Background: a small servo motor has its wound stator in a housing clamped between two end shields. Distances run from the housing's front face.
- Stator stack: 50.06 mm across, 40 mm long, from 9.5 to 49.5 mm. It must sit at that depth, lead away about 50 W and not turn under 3.4 Nm, also at 100 °C.
- The stack has a notch 2.1 mm wide at the bottom, open to its outside, for clocking.
- Shields: spigots of 49.97 mm, 3.8 mm long with O-rings, at both ends. Joint faces 57 mm apart.
- Four M4 screws run from shield to shield. Seen from the rear, one is 23.5 mm left of the axis and 15.5 mm above it; the others follow every 90 degrees.
- Motors stand at 70 mm pitch.
- Splashing water outside. Yearly need: 3,000.

Nothing outside changes along the length, so I extrude the 55 mm square with its relieved corners and four 4.3 mm tie holes in 6061-T6 and saw it to 57 mm. The bore is turned in one chucking, which puts the stator and both shields on one axis.

The bore is 50 mm, so the stack has 0.06 mm of interference. At 180 °C the housing grows by about 0.19 mm and drops over it. A shoulder of 49 mm, ending 9.5 mm from the front, sets the depth.

Aluminium grows more than steel, and at 100 °C only about 0.015 mm of the fit is left. A 2 mm pin therefore goes through the bottom wall into the notch, in a reamed hole 46.5 mm from the front.

The flats are 2.5 mm thick. Beside each tie hole 1.0 mm remains to the bore, which is where the shrink fit stresses the housing most.

The part in CadQuery (millimetres):

```python
"""Stator housing."""

from math import cos, radians, sin
import cadquery as cq

QUARTERS = (0, 90, 180, 270)
X_HOUSING = 63
X_REAR = 120
HOUSING_L = X_REAR - X_HOUSING
PIN_FIT = 0.02  # a pin's reamed hole is so much under size where it is pressed, and over size where it slips
CLEAR = {1.6: 1.8, 2: 2.4, 2.5: 2.9, 3: 3.4, 4: 4.3}
SQUARE = 55
STATOR_D = 50
SPIGOT_L = 3.8
HALF = SQUARE / 2
HOUSING_CORNER = (20.5, 2, 3)
TIE_AT = (-23.5, 15.5)
X_STACK, STACK_STOP = 72.5, 49  # the stator stops on a shoulder of this bore
BORE_CHAMFER = 0.4
SHEET, SHEETS = 0.5, 80
STACK_L = SHEET * SHEETS
CLOCK_D, CLOCK_L, X_CLOCK = 2, 4, X_STACK + STACK_L - 3  # a pin in the housing's floor runs in a notch behind one tooth


def spun(point, angle):
    """A corner turned about the origin; its radius stays."""
    c, s = cos(radians(angle)), sin(radians(angle))
    return point[0] * c - point[1] * s, point[0] * s + point[1] * c


TIE_SCREWS = [spun(TIE_AT, angle) for angle in QUARTERS]

# The motor's square with its corners relieved
relief, outer, inner = HOUSING_CORNER
body = (
    cq.Workplane("XY")
    .box(SQUARE, SQUARE, HOUSING_L, centered=(True, True, False))
    .faces(">Z").workplane()
    .rarray(SQUARE, SQUARE, 2, 2)
    .rect(2 * (HALF - relief), 2 * (HALF - relief))
    .cutThruAll()
)
body = body.edges("|Z exc (>X or <X or >Y or <Y)").fillet(inner)
body = body.edges("|Z and (>X or <X or >Y or <Y)").fillet(outer)

body = body.faces(">Z").workplane(origin=(0, 0, HOUSING_L)).pushPoints(TIE_SCREWS).hole(CLEAR[4])

# The bore, with the chamfers cut
bore = (
    cq.Workplane("XZ")
    .polyline([
        (0, 0),
        (STATOR_D / 2 + BORE_CHAMFER, 0),
        (STATOR_D / 2, BORE_CHAMFER),
        (STATOR_D / 2, SPIGOT_L + 1),
        (STACK_STOP / 2, SPIGOT_L + 2),
        (STACK_STOP / 2, X_STACK - X_HOUSING),
        (STATOR_D / 2, X_STACK - X_HOUSING),
        (STATOR_D / 2, HOUSING_L - BORE_CHAMFER),
        (STATOR_D / 2 + BORE_CHAMFER, HOUSING_L),
        (0, HOUSING_L),
    ])
    .close()
    .revolve(360, (0, 0, 0), (0, 1, 0))
)

clock_hole = (
    cq.Workplane("XZ", origin=(0, -HALF, X_CLOCK - X_HOUSING))
    .circle((CLOCK_D - PIN_FIT) / 2)
    .extrude(-CLOCK_L)
)

result = body.cut(bore).cut(clock_hole)
```
